The front wall of a laboratory instrument has a round hole for the pull rod of a four-cell variant. In this two-cell version no rod is fitted, and the bush only lines the hole.
- The hole is 10 mm in diameter, drilled square through a plastic wall 2.9 mm thick.
- A clear way of 6 mm must remain through the middle.
- The bush covers the drilled edge on the outside, where users see and touch it.
- It is pushed in by hand from outside, without tools or adhesive, and stays in when the front is wiped.
- About 15 mm is free behind the wall.
- It is wiped with 70% ethanol, in rooms of 10 to 35 °C.
- 1,000 are needed a year.

Pushed in from one side and held without adhesive: that asks for a soft part with a barb. EPDM stands up to ethanol, and compression moulding needs only a small press mould. The barb is a slight undercut on the outside, which strips out of the cavity once the core pin is drawn from the bore and the rubber can fold inward.

A 10 mm shank, 3 mm long, fills the hole. Outside it a 16 mm flange, 1.5 mm thick with a rounded edge, covers 3 mm of wall all round.

The barb starts at 9 mm, so it finds the hole by itself, and widens to 11.6 mm. That leaves a shoulder of 0.8 mm behind the wall. The 6 mm bore lets it through: at its widest the barb has π/4 x (11.6² - 6²) = 77 mm² of rubber, and the hole offers 79 mm², so the rubber can fold inward. A solid plug of that diameter would have 106 mm², a third more than the hole.

The part in CadQuery (millimetres):

```python
"""Bush."""

import cadquery as cq

WALL = 3
BUSH_D, BUSH_HOLE, BUSH_BORE, BUSH_LIP = 16, 10, 6, 1.5

# barb
barb = cq.Workplane(
    obj=cq.Solid.makeCone(
        BUSH_HOLE / 2 - 0.5, BUSH_HOLE / 2 + 0.8, 2.5, pnt=cq.Vector(0, 0, -WALL - 2.5)
    )
)

bush = (
    cq.Workplane("XY")
    .circle(BUSH_D / 2)
    .extrude(BUSH_LIP)
    .faces(">Z")
    .edges()
    .fillet(1)
    .union(cq.Workplane("XY").circle(BUSH_HOLE / 2).extrude(-WALL))
    .union(barb)
    .faces(">Z")
    .workplane(origin=(0, 0, 0))
    .hole(BUSH_BORE)
)

result = bush
```
